Body of an 85 g pocket quadcopter, 20,000 a year. Datum: underside centre, X forward, Z up, mm.
- Motors at (±32, ±18.35), face Z 1.1: base 10.4 across, pilot 3.75, three M1.4 screws on a 6.7 circle, peg 1.45 x 0.5 at radius 3.8 midway between two screws. Peg and leads point to 240° at front left, mirrored elsewhere. Each pulls 0.3 N; fans are 30 across.
- Lid: seat Z 9.6, M1.4 at (±40.6, 0) and (±16.5, ±33.1).
- Board: underside Z 2.3, M1.4 at (±12, ±23) and (±17.5, 0).
- Pack: 29.6 x 64.4, centred.
- Below: flow camera 6.4 across at X 6.6, sonar dish 10.4 square at X -4, button 5.3 wide at X -12.5.
- Ends, Z 5.85: window 8 x 0.4; USB-C socket 8.94 x 3.16.
- Sides: radio panels 33 x 11.7 x 1.2, with ears to 46.8 across and a lip that reaches 2 in along the underside.
- Ducts: two plastic liners, front and rear, stand on the floor and fill the bores' openings once the leads are in.
The floor takes 4 W of heat. Outline within 110 x 80.

Everything mounts here, so I make one tub, milled from 6061-T6 plate, tumbled and anodised. Aluminium spreads the 4 W and keeps thin spokes stiff.

The outline is 98.5 x 71.2 mm, with 17.25 mm corners concentric with the ducts. Bores of 31.4 mm leave 0.7 mm at the fan tips, and the duct walls toward the bay are 0.7 mm. Each motor pad hangs on three spokes 1.1 mm thick. Two are 1.2 mm wide. The third carries the leads, so it is 3.7 mm wide at the pad and 2.3 mm further out. One narrow spoke alone, with its lower edges broken and 0.3 N at the motor's axis, would see 0.3 x 15.7 / 0.23 = 20 MPa.

The bores stay open over 66° toward their neighbours, so leads can be laid into the bay from above. The floor is 0.6 mm; board screws bite in 2.8 mm bosses, whose blind holes stop 0.4 mm above the underside. A 0.65 mm rim surrounds the lid, except at the side panels. The sides are opened last, so the walls brace each other until then.

CAD program (CadQuery, mm):

```python
"""Lower shell."""

import math
import cadquery as cq

LENGTH, WIDTH, HEIGHT = 98.5, 71.2, 12
FAN_X = 32
CORNER_R = LENGTH / 2 - FAN_X
FAN_Y = WIDTH / 2 - CORNER_R
BORE_R = 15.7
RIM_Z, SEAM_Z = 11.7, 9.6
LID_T = HEIGHT - SEAM_Z
AXIS_Z = RIM_Z / 2
EDGE_BREAK = 0.15
FLOOR, DUCT_WALL = 0.6, 0.7
DUCT_R = BORE_R + DUCT_WALL
RIM_W = 0.65  # the wall round the lid
BAY_Y, BAY_R, BAY_CORNER_Y = 31.5, 1.4, 33.6  # ends of the bay, its corner radius and its reach past the side screws
LIGHTENING_D, LIGHTENING_AT = 3.2, (46.7, 7.9)  # holes in the solid wedges at nose and tail
NOSE_X, NOSE_W = 48.35, 11.6  # pockets for the camera and the USB port
TAIL_X = LENGTH / 2 - RIM_W  # the tail's pocket runs on past the socket's rim
LINER_IN, LINER_OUT = 42.5, 23.5  # degrees of the bore that a liner fills, each way from the neck
DUCTS = {"front left": (1, 1, 240), "front right": (1, -1, 120), "rear right": (-1, -1, 60), "rear left": (-1, 1, 300)}
PAD_D, PAD_BORE, SPOKE_T, SPOKE_R = 10.4, 3.8, 1.1, 0.6
SPOKE_W, LEAD_SPOKE_W, TAB_SPOKE_W = 1.2, 2.3, 3.7  # 30 N on a pad takes the narrow ones to about 0.9 of yield, as the wide one ends on the thin floor
TAB_END, TAB_RUN_OUT = 8.4, 9.5
MOTOR_PCD = 6.7
PEG_D = 1.5
PEG_X = 3.8
PEG_DEPTH = 0.6
PAD_LEAD_IN = 0.2
SCREW_D = 1.4
SCREW_PITCH = 0.3
TAP_DRILL, CLEAR_D = SCREW_D - SCREW_PITCH, 1.6
BOARD_SCREW = 1.8
LONG_SCREW = 4
THREAD_SPARE = 1.5 * SCREW_PITCH
POST_X, POST_D = 40.6, 2.6
SIDE_SCREW_X, SIDE_SCREW_Y = 16.5, 33.1
SIDE_BOSS_R = SIDE_SCREW_Y - BAY_Y
SEAT_Z = 10.8
CASE_GRIP = LONG_SCREW - (SEAT_Z - SEAM_Z)
POSTS = [(POST_X, 0), (-POST_X, 0)]
SIDE_SCREWS = [(sx * SIDE_SCREW_X, sy * SIDE_SCREW_Y) for sx, sy, _ in DUCTS.values()]
INSERT_L = 33
INSERT_T = 1.2
EAR_ROOT, EAR_R, EAR_TIP = 8, 2.3, 23.4
LIP_W, LIP_R = 2, 1.9
EAR_Z = AXIS_Z - EAR_ROOT / 2
FLOW_X, CONE_D, CONE_TOP_D, CONE_H, FLOW_D = 6.6, 13.6, 8.6, 0.9, 6.4
SONAR_X = -4
DISH_W = 10.4
DISH_R = 1.6
KEY_X = -12.5
KEY_W = 5.3
PLAY = 0.1
WINDOW_D, WINDOW_T, APERTURE_D = 8, 0.4, 6.2
PORT_W, PORT_H = 8.6, 2.8  # the outer end of the USB Type-C mouth; it guides the plug, 8.25 x 2.4
BOARD_T = 0.8
BOARD_Z = 2.3
BOARD_GRIP = BOARD_SCREW - BOARD_T
BOSS_D, BOARD_SCREW_X, BOARD_SCREW_Y, MIDDLE_SCREW_X = 2.8, 12, 23, 17.5
BOARD_SCREWS = [(sx * BOARD_SCREW_X, sy * BOARD_SCREW_Y) for sx, sy, _ in DUCTS.values()] + [(MIDDLE_SCREW_X, 0), (-MIDDLE_SCREW_X, 0)]
POWER_AT = (8.6, -30.7)
USB_BOARD, USB_SHELL = (10, 8.8, 0.8), (8.94, 3.16, 5.5)  # USB Type-C receptacle
USB_BOARD_X = NOSE_X - USB_SHELL[2] - USB_BOARD[2]
POST_BACK = USB_BOARD_X - PLAY
CHEEK_Y, CHEEK_X, CHEEK_R, SLOT_D, SLOT_Y = 4.55, 45.4, 1.2, 1.2, 4.65  # cheeks beside the socket, with two slots for its board
USB_SLOTS = [(-USB_BOARD_X - USB_BOARD[2] / 2, y) for y in (SLOT_Y, -SLOT_Y)]
OUTWARD = (False, True, False)
DUCT_CENTRES = [(sx * FAN_X, sy * FAN_Y) for sx, sy, _ in DUCTS.values()]
MOUNTS = [cq.Location((sx * FAN_X, sy * FAN_Y, 0), (0, 0, 1), heading) for sx, sy, heading in DUCTS.values()]
LIGHTENING = [(sx * LIGHTENING_AT[0], sy * LIGHTENING_AT[1]) for sx, sy, _ in DUCTS.values()]
TAPPED = [(POSTS + SIDE_SCREWS, SEAM_Z, CASE_GRIP), (BOARD_SCREWS, BOARD_Z, BOARD_GRIP)]
BOSSES = BOARD_SCREWS + [POWER_AT]  # the last one is plain, and backs the board under the battery plug
HALF_TURNS = (0, 180)


def polar(r, angle):
    return r * math.cos(math.radians(angle)), r * math.sin(math.radians(angle))


def turned(body, angle):
    return body.rotate((0, 0, 0), (0, 0, 1), angle)


def at_mounts(body):
    """A copy of a body in each duct, with X along the wide spoke."""
    return cq.Workplane(obj=cq.Compound.makeCompound([s.moved(mount) for mount in MOUNTS for s in body.vals()]))


def cylinders(places, d, z, height):
    return cq.Workplane(origin=(0, 0, z)).pushPoints(places).circle(d / 2).extrude(height)


def corners(body, x=None, y=None):
    """The upright edges of a body at that distance from the centre lines."""
    return [
        e
        for e in body.edges("|Z").vals()
        if (x is None or abs(abs(e.Center().x) - x) < 0.01) and (y is None or abs(abs(e.Center().y) - y) < 0.01)
    ]


def case_block(height, inset=0):
    return (
        cq.Workplane()
        .rect(LENGTH - 2 * inset, WIDTH - 2 * inset)
        .extrude(height)
        .edges("|Z")
        .fillet(CORNER_R - inset)
    )


def spoke_windows():
    """The three outlets of a duct, with the wide spoke along X."""
    narrow = cq.Workplane().box(CORNER_R, SPOKE_W, RIM_Z, centered=OUTWARD)
    flank = [(0, TAB_SPOKE_W / 2), (TAB_END, TAB_SPOKE_W / 2), (TAB_RUN_OUT, LEAD_SPOKE_W / 2), (CORNER_R, LEAD_SPOKE_W / 2)]
    wide = cq.Workplane().polyline([(x, -y) for x, y in flank] + flank[::-1]).close().extrude(RIM_Z)
    return (
        cq.Workplane()
        .circle(BORE_R)
        .circle(PAD_D / 2)
        .extrude(RIM_Z)
        .cut(wide)
        .cut(turned(narrow, 120))
        .cut(turned(narrow, 240))
        .edges("|Z")
        .fillet(SPOKE_R)
    )


def liner_sectors(r0, r1):
    """A part of each duct's wall, between two radii and the ends of the liner."""
    ends = [polar(2 * r1, 270 - LINER_IN), polar(2 * r1, 270 + LINER_OUT)]
    return (
        cq.Workplane()
        .circle(r1)
        .circle(r0)
        .extrude(HEIGHT)
        .intersect(cq.Workplane().polyline([(0, 0)] + ends).close().extrude(HEIGHT))
        .translate((FAN_X, FAN_Y, 0))
        .mirror("YZ", union=True)
        .mirror("XZ", union=True)
    )


def front_post():
    """The front post, with a flat toward the nose."""
    r = POST_D / 2
    return (
        cq.Workplane()
        .moveTo(POST_BACK, r)
        .lineTo(POST_X, r)
        .threePointArc((POST_X - r, 0), (POST_X, -r))
        .lineTo(POST_BACK, -r)
        .close()
        .extrude(HEIGHT)
    )


def bay_room():
    """The cross-shaped room between the ducts, open at both sides."""
    boss_x, post = SIDE_SCREW_X - SIDE_BOSS_R, front_post()
    side_bosses = (
        cq.Workplane()
        .rarray(2 * SIDE_SCREW_X, 2 * BAY_Y + 8, 2, 2)
        .rect(2 * SIDE_BOSS_R, 8)
        .extrude(HEIGHT)
        .edges("|Z")
        .fillet(0.6)
    )
    cheeks = (
        cq.Workplane()
        .center(-(CHEEK_X + POST_X) / 2, 0)
        .rarray(1, CHEEK_Y + NOSE_W / 2 + 1, 1, 2)
        .rect(CHEEK_X - POST_X, NOSE_W / 2 + 1 - CHEEK_Y)
        .extrude(HEIGHT)
    )
    room = (
        cq.Workplane()
        .rect(2 * (FAN_X - 5), 2 * BAY_CORNER_Y)
        .extrude(HEIGHT)
        .union(cq.Workplane().rect(2 * boss_x, WIDTH + 8).extrude(HEIGHT))
        .union(cq.Workplane().box(TAIL_X + NOSE_X, NOSE_W, HEIGHT, centered=OUTWARD).translate((-TAIL_X, 0, 0)))
        .cut(cylinders(DUCT_CENTRES, 2 * DUCT_R, 0, HEIGHT))
        .cut(side_bosses)
        .cut(cheeks)
    )
    ends = [e for e in corners(room, y=BAY_CORNER_Y) if abs(e.Center().x) > SIDE_SCREW_X]
    room = room.newObject(ends + corners(room, x=NOSE_X) + corners(room, x=TAIL_X)).fillet(BAY_R)
    room = room.newObject(corners(room, x=CHEEK_X, y=NOSE_W / 2)).fillet(CHEEK_R)
    room = room.union(liner_sectors(BORE_R - 3, DUCT_R + 0.5))
    # The wide spokes keep their height to the end
    room = room.cut(at_mounts(cq.Workplane().box(BORE_R - 0.3, LEAD_SPOKE_W + 2 * SPOKE_R + 0.2, HEIGHT, centered=OUTWARD)))
    for turn in HALF_TURNS:
        room = room.cut(turned(post, turn))
    return room


def insert_seat():
    """An insert's seat in the side wall; below the ears, the lip's seat gives the corners."""
    root, top = (INSERT_L / 2, EAR_ROOT / 2), RIM_Z / 2 + 2
    (mx, my), (dx, dy) = polar(EAR_R, 30), polar(EAR_R, 60)
    ear_x = EAR_TIP - EAR_R
    below_ears = (
        cq.Workplane(origin=(0, WIDTH / 2, EAR_Z))
        .rarray(INSERT_L, 1, 2, 1)
        .rect(0.8, 4 * INSERT_T)
        .extrude(-(EAR_Z + 2))
    )
    return (
        cq.Workplane("XZ", origin=(0, WIDTH / 2, AXIS_Z))
        .moveTo(0, 0)
        .lineTo(EAR_TIP, 0)
        .threePointArc((ear_x + mx, my), (ear_x + dx, dy))
        .tangentArcPoint(root, relative=False)
        .lineTo(INSERT_L / 2, top)
        .lineTo(0, top)
        .close()
        .extrude(INSERT_T)
        .mirror("XY", (0, 0, AXIS_Z), union=True)
        .mirror("YZ", (0, 0, AXIS_Z), union=True)
        .cut(below_ears)
    )


def lip_seat():
    """The seat of the insert's lip in the underside."""
    length = 2 * LIP_W + 4
    return (
        cq.Workplane()
        .center(0, WIDTH / 2 - LIP_W + length / 2)
        .rect(INSERT_L, length)
        .extrude(EAR_Z)
        .edges("|Z")
        .fillet(LIP_R)
    )


def sensor_opening():
    r = KEY_W / 2 + PLAY
    key = (
        cq.Workplane()
        .moveTo(SONAR_X, r)
        .lineTo(KEY_X, r)
        .threePointArc((KEY_X - r, 0), (KEY_X, -r))
        .lineTo(SONAR_X, -r)
        .close()
        .extrude(2, both=True)
    )
    return (
        cq.Workplane()
        .center(SONAR_X, 0)
        .rect(DISH_W + 2 * PLAY, DISH_W + 2 * PLAY)
        .extrude(2, both=True)
        .edges("|Z")
        .fillet(DISH_R + PLAY)
        .union(key)
    )


p = case_block(RIM_Z).cut(at_mounts(spoke_windows())).faces("<Z").edges().chamfer(EDGE_BREAK)

# Ducts down to the spokes, the lid's rebate and the bay
p = (
    p.cut(cylinders(DUCT_CENTRES, 2 * BORE_R, SPOKE_T, HEIGHT))
    .cut(case_block(LID_T, RIM_W).translate((0, 0, SEAM_Z)))
    .cut(bay_room().translate((0, 0, FLOOR)))
    .cut(cylinders(LIGHTENING, LIGHTENING_D, FLOOR, HEIGHT))
    .cut(cylinders(USB_SLOTS, SLOT_D, FLOOR, HEIGHT))
    .union(cylinders(BOSSES, BOSS_D, 0, BOARD_Z))
)

# Cone round the flow camera, and the opening for the sonar dish and the key
cone = cq.Workplane(obj=cq.Solid.makeCone(CONE_TOP_D / 2, CONE_D / 2, CONE_H, cq.Vector(FLOW_X, 0, -CONE_H)))
p = p.union(cone).cut(cylinders([(FLOW_X, 0)], FLOW_D + 2 * PLAY, -2, 4)).cut(sensor_opening())

# Seats of the side inserts
recess, lip = insert_seat(), lip_seat()
for turn in HALF_TURNS:
    p = p.cut(turned(recess, turn)).cut(turned(lip, turn))

# Camera window in the nose, USB port in the tail
p = (
    p.cut(cq.Workplane("YZ", origin=(LENGTH / 2, 0, AXIS_Z)).circle(APERTURE_D / 2).extrude(-2))
    .cut(cq.Workplane("YZ", origin=(LENGTH / 2, 0, AXIS_Z)).circle(WINDOW_D / 2 + PLAY / 2).extrude(-WINDOW_T))
    .cut(cq.Workplane("YZ", origin=(-LENGTH / 2, 0, AXIS_Z)).slot2D(PORT_W, PORT_H).extrude(2))
)

# Motor pads
pad_bore = (
    cq.Workplane("XZ")
    .polyline(
        [
            (0, -2),
            (PAD_BORE / 2, -2),
            (PAD_BORE / 2, SPOKE_T - PAD_LEAD_IN),
            (PAD_BORE / 2 + PAD_LEAD_IN, SPOKE_T),
            (0, SPOKE_T),
        ]
    )
    .close()
    .revolve(360, (0, 0, 0), (0, 1, 0))
)
motor_screws = [polar(MOTOR_PCD / 2, turn) for turn in (60, 180, 300)]
p = (
    p.cut(at_mounts(pad_bore))
    .cut(at_mounts(cylinders([(PEG_X, 0)], PEG_D, SPOKE_T, -PEG_DEPTH)))
    .cut(at_mounts(cylinders(motor_screws, CLEAR_D, -2, 4)))
)

# Tapped holes for the lid and the board
for places, z, grip in TAPPED:
    p = p.cut(cylinders(places, SCREW_D, z, -(grip + THREAD_SPARE)))
    p = p.cut(cylinders(places, TAP_DRILL, z, -(grip + 2 * THREAD_SPARE)))

result = p
```
